Datum: middle of the body's sealing face; x right, y back, z up; mm.
- Front door of a vacuum chamber; shows the samples, stops ultraviolet and blue light. 3,000 a year.
- Full vacuum for days (5 kN), twice that once; 5 to 40 °C, water vapour.
- Opening: 208 x 238, top and bottom arched at R345, in a flat face 250 wide.
- Soft lip seal on a foot 6 wide and 3 high, its inner edge 2 outside the opening. Latched, the door stands 1 off the face; vacuum closes that.
- Hinge pins: 5 diameter, 58 long, at x -135, y -10, z ±70, through knuckles 49.2 tall. Swing 100°.
- Latch: hook 48 tall bears at y -20, beyond x 126.4; two sprung beads peak at z ±33.3, y -16 to -19.
- Gauge at x -63, z 80: flange 80 across, its back at y -49.5, three M4 screws on a 72 circle; case 60 across, 27.5 deep; stem bush 17 across reaches y 1.5, with O-ring 17 x 2.5.

Amber polycarbonate gives the view and the light filter. A flat door 4.5 thick would pass its yield, so this one is a dome of 285 outside radius, 47 proud. The membrane stress is 0.1 x 283 / 9 = 3.1 MPa; the depth is there against snap-through.

Round the opening runs a groove 6 wide and 4.5 deep between lands 2 wide. Under vacuum the lands meet the body and carry the 5 kN at about 1.5 MPa. The hinge holes are slots, so the pins don't hold the door back. A tongue reaches 3.5 into the opening with 0.8 of play, and a wedge at its root closes that to 0.2, which keeps the rim from spreading.

The gauge sits in a boss 82 across. In its floor the O-ring has a bore of 21, a squeeze of 20%, and a 17.2 pilot centres the bush.

The door is moulded with a central gate; slides form the hinge slots.

CAD program (build123d, mm):

```python
"""Door."""

from math import cos, radians, tan
from build123d import *

WIDTH = 250
HEIGHT = 262
WALL = 4.5  # thickest wall that moulds in PC
RIB = 2.6
EDGE_R = 1.5
DRAFT, CORE_DRAFT = 1, 0.6
OPEN_W, OPEN_H, ARCH_R, OPEN_R = 208, 238, 345, 6
DOOR_GAP, DOOR_FRONT, RIM_T, RIM_R, CORNER_HOLE_D, CORNER_HOLE_IN = 4, 26, 4, 13, 4.5, 4.8
DOME_R, DOME_TOP = 285, 47  # deep enough that this wall doesn't snap through at 3 bar
DOME_SIDE, DOME_DRAFT, DOME_BLEND = 3.8, 2, 2.5
GATE_D, GATE_H = 21, 0.5
LAND_GAP, LAND_W, GROOVE_W, GROOVE_DEPTH = 1, 2, 6, 4.5
TONGUE_T, TONGUE_L, TONGUE_PLAY = 2.8, 3.5, 0.8  # under vacuum the tongue props the mouth, and the mouth keeps the dome from spreading
WEDGE_ANGLE, WEDGE_PLAY = 30, 0.2  # the tongue's root is a wedge that takes up its play as the door settles
HINGE_X = -135
HINGE_Y = -10
HINGE_Z = 70
BLOCK_W, BLOCK_H, BLOCK_WALL, EAR_T, BLOCK_HOLE_D, BLOCK_HOLE_PITCH = 20, 58, 3.6, 4.2, 2.5, 20
HINGE_PIN_D = 5
HINGE_PLAY = 0.2
LATCH_Y = 9.5
CATCH_Y, CATCH_OUT, CATCH_H, CATCH_LAND, RAMP_ANGLE = 20, 5.6, 44, 3.6, 35
FINGER_Z = 32
FINGER_ROOT = 8
FINGER_L = 20.5
BEAD_X = 1.9
BEAD_H = 1.3
BEAD_BITE = 0.9
BEAD_ANGLE = 50
STRIKER_T = 3
GAUGE_X, GAUGE_Z, GAUGE_Y = -63, 80, 49.5
BOSS_D, BOSS_BORE, BOSS_DRAFT = 82, 77.5, 3
SCREW_CIRCLE = 72
INSERT_D, INSERT_L, SCREW_BOSS_D = 5, 8, 10  # the hole; the insert's knurl, 0.4 larger, melts into it
GLAND_D = 21
GLAND_DEPTH = 3.3
PILOT_D = 17.2
PILOT_L = 3.7
LOW = (Align.CENTER, Align.CENTER, Align.MIN)
HIGH = (Align.CENTER, Align.CENTER, Align.MAX)
RAMP, STEEP = tan(radians(RAMP_ANGLE)), tan(radians(BEAD_ANGLE))
REARWARD = Plane((0, 0, 0), x_dir=(-1, 0, 0), z_dir=(0, 1, 0))


def opening(grow=0, inset=0):
    """The door opening: upright sides between two arches. An inset keeps the radii."""
    with BuildSketch() as outline:
        Rectangle(OPEN_W + 2 * (grow - inset), 2 * OPEN_H)
        for side in (1, -1):
            with Locations((0, side * (OPEN_H / 2 - inset - ARCH_R))):
                Circle(ARCH_R + grow, mode=Mode.INTERSECT)
        fillet(outline.vertices(), OPEN_R + grow)
    return outline.sketch


def dome(grow=0):
    """The room inside the door's dome, or with grow = WALL its outside."""
    with BuildPart() as cap:
        with BuildSketch(Plane.XZ.offset(-TONGUE_L)):
            add(opening(min(grow, DOME_SIDE) - TONGUE_T, TONGUE_PLAY))
        extrude(amount=DOME_TOP + TONGUE_L + 1)
        draft(cap.faces() - cap.faces().filter_by(Axis.Y), Plane.XZ.offset(-TONGUE_L), DOME_DRAFT)
        with Locations(Location((0, DOME_R - DOME_TOP), (0, 45, 0))):
            Sphere(DOME_R - WALL + grow, mode=Mode.INTERSECT)
        fillet(cap.faces().filter_by(GeomType.SPHERE).edges(), DOME_BLEND)
    return cap.part


def loop(*profile):
    """A section carried round the opening; x counts outward from the inner land."""
    with BuildPart() as ring:
        with BuildSketch(), Locations((OPEN_W / 2 + LAND_W, 0)):
            Polygon(*profile, align=None)
        sweep(path=Plane.XZ * opening(LAND_W).wire())
    return ring.part


def hinge_slot():
    with BuildPart() as slot:
        with BuildSketch(), Locations((HINGE_X, HINGE_Y - LAND_GAP / 2 - HINGE_PLAY / 2)):
            SlotCenterToCenter(LAND_GAP, HINGE_PIN_D + HINGE_PLAY, rotation=90)
        extrude(amount=HEIGHT, both=True)
    return slot.part


def block_holes():
    with BuildPart() as holes:
        with BuildSketch(Plane.YZ.offset(HINGE_X)), GridLocations(0, 2 * HINGE_Z, 1, 2), Locations((HINGE_Y - 8, 0)):
            with GridLocations(0, BLOCK_HOLE_PITCH, 1, 2):
                Circle(BLOCK_HOLE_D / 2)
        extrude(amount=-3 * BLOCK_W)
    return holes.part


back, floor, front = (Plane.XZ.offset(y) for y in (DOOR_GAP, DOOR_GAP + WALL, DOOR_FRONT))
depth, boss_h, gauge = DOOR_FRONT - DOOR_GAP, GAUGE_Y - DOOR_GAP - WALL, (GAUGE_X, GAUGE_Z)
blocks = [(HINGE_X, z) for z in (-HINGE_Z, HINGE_Z)]
with BuildPart() as door:
    with BuildSketch(back):
        RectangleRounded(WIDTH, HEIGHT, 2 * EDGE_R)
        with Locations(*[(x + RIM_T / 2, z) for x, z in blocks]):
            RectangleRounded(BLOCK_W + RIM_T, BLOCK_H, 2 * EDGE_R)
    extrude(amount=depth, taper=CORE_DRAFT)
    fillet(door.faces().sort_by(Axis.Y)[0].edges(), 1)
    with BuildSketch(front):
        RectangleRounded(WIDTH - 2 * RIM_T, HEIGHT - 2 * RIM_T, RIM_R)
    extrude(amount=WALL - depth, taper=CORE_DRAFT, mode=Mode.SUBTRACT)
    with BuildSketch(back), GridLocations(WIDTH - 2 * CORNER_HOLE_IN, HEIGHT - 2 * CORNER_HOLE_IN, 2, 2):
        Circle(CORNER_HOLE_D / 2)
    extrude(amount=depth - WALL, taper=DRAFT, mode=Mode.SUBTRACT)
    # catch: a ledge with a lead-in, cored from behind; above and below it a striker, whose ridge the latch's bead clicks behind
    root, edge = CATCH_Y - DOOR_GAP, CATCH_OUT - 0.3
    with BuildSketch(), Locations((WIDTH / 2, -CATCH_Y)):
        Polygon((-1, root), (-1, 0), (CATCH_LAND, 0), (edge, (edge - CATCH_LAND) * RAMP), (CATCH_OUT, root), align=None)
    extrude(amount=CATCH_H / 2, both=True)
    bite = BEAD_BITE + (FINGER_ROOT + FINGER_L - LATCH_Y - DOOR_GAP) * tan(radians(CORE_DRAFT)) / cos(radians(BEAD_ANGLE))
    crest, clear = BEAD_X + bite / STEEP, 0.2
    with BuildSketch(back):
        with Locations((WIDTH / 2, FINGER_Z + BEAD_H)):
            Polygon((-1, clear), (BEAD_X - clear / STEEP, clear), (crest, -bite), (edge, (edge - crest) * RAMP - bite), (edge, STRIKER_T), (-1, STRIKER_T), align=None)
        mirror(about=Plane.XZ)
    extrude(amount=root + 1, taper=CORE_DRAFT)
    with BuildSketch(back), Locations((WIDTH / 2, 0)):
        SlotOverall(CATCH_H - 2 * RIB, RIM_T, rotation=90)
    extrude(amount=CATCH_Y - DOOR_GAP - RIM_T, taper=DRAFT, mode=Mode.SUBTRACT)
    # hinge blocks: hollow, with slots so that the door can settle under vacuum
    with BuildSketch(back), Locations(*[(x + BLOCK_WALL / 2 - 0.2, z) for x, z in blocks]):
        Rectangle(BLOCK_W - BLOCK_WALL - 0.4, BLOCK_H - 2 * EAR_T)
    extrude(amount=depth - BLOCK_WALL, taper=CORE_DRAFT, mode=Mode.SUBTRACT)
    with BuildSketch(back), Locations(*[(x - BLOCK_W / 2, z) for x, z in blocks]):
        Rectangle(BLOCK_W, BLOCK_H - 2 * EAR_T)
    extrude(amount=-HINGE_Y - DOOR_GAP, taper=CORE_DRAFT, mode=Mode.SUBTRACT)
    add(hinge_slot(), mode=Mode.SUBTRACT)
    add(block_holes(), mode=Mode.SUBTRACT)
    # gasket lands, the tongue that enters the opening, dome and gauge boss
    with BuildSketch(back):
        add(opening(2 * LAND_W + GROOVE_W))
    extrude(amount=LAND_GAP - DOOR_GAP, taper=DRAFT)
    with BuildPart() as tongue:
        with BuildSketch(REARWARD.offset(-LAND_GAP)):
            add(opening(inset=TONGUE_PLAY))
        extrude(amount=LAND_GAP + TONGUE_L, taper=DRAFT)
        chamfer(tongue.faces().sort_by(Axis.Y)[-1].edges(), 1)
    toe, run = -LAND_W - WEDGE_PLAY, 2 * LAND_GAP * tan(radians(WEDGE_ANGLE))
    add(loop((toe, -LAND_GAP), (toe - run, LAND_GAP), (toe - run, -2 * LAND_GAP)))
    with BuildPart():
        add(dome(WALL))
        with Locations(Plane.XZ.offset(GAUGE_Y)), Locations(gauge):
            Cone(BOSS_D / 2 + GAUGE_Y * tan(radians(BOSS_DRAFT)), BOSS_D / 2, GAUGE_Y, rotation=(0, 0, 135), align=HIGH)
        split(bisect_by=back)
    with BuildPart(mode=Mode.SUBTRACT):
        add(dome())
        with Locations(back), Locations(gauge):
            Cone(BOSS_BORE / 2 + 2.5, BOSS_BORE / 2 + 3.2, DOME_TOP, rotation=(0, 0, 135), align=LOW, mode=Mode.SUBTRACT)
            Box(BOSS_D / 2, BOSS_D / 2, WALL, align=(Align.MAX, Align.MIN, Align.MIN), mode=Mode.SUBTRACT)
    with BuildPart(mode=Mode.SUBTRACT):
        with BuildSketch(Plane.XZ.offset(GAUGE_Y)), Locations(gauge):
            Circle(BOSS_BORE / 2)
            with PolarLocations(SCREW_CIRCLE / 2, 3, 90):
                Circle(SCREW_BOSS_D / 2, mode=Mode.SUBTRACT)
        extrude(amount=-boss_h, taper=CORE_DRAFT)
    with Locations(Plane.XZ.offset(GAUGE_Y)), Locations(gauge), PolarLocations(SCREW_CIRCLE / 2, 3, 90):
        Cylinder(INSERT_D / 2, INSERT_L, align=HIGH, mode=Mode.SUBTRACT)
        Cone(INSERT_D / 2 - 0.55, INSERT_D / 2 - 0.1, boss_h - 0.5, align=HIGH, mode=Mode.SUBTRACT)
    with Locations(floor), Locations(gauge):
        Cone(GLAND_D / 2 + 1.5, GLAND_D / 2 + 2, GLAND_DEPTH + PILOT_L, align=HIGH)
        CounterBoreHole(PILOT_D / 2, GLAND_D / 2, GLAND_DEPTH, GLAND_DEPTH + PILOT_L)
    with Locations(Plane.XZ.offset(DOME_TOP + GATE_H)):
        Cylinder(GATE_D / 2, 2 * GATE_H, align=HIGH)
    # gasket groove
    lean, bottom = GROOVE_DEPTH * tan(radians(DRAFT)), -LAND_GAP - GROOVE_DEPTH
    add(loop((0, -LAND_GAP), (lean, bottom), (GROOVE_W - lean, bottom), (GROOVE_W, -LAND_GAP)), mode=Mode.SUBTRACT)

result = door.part
```
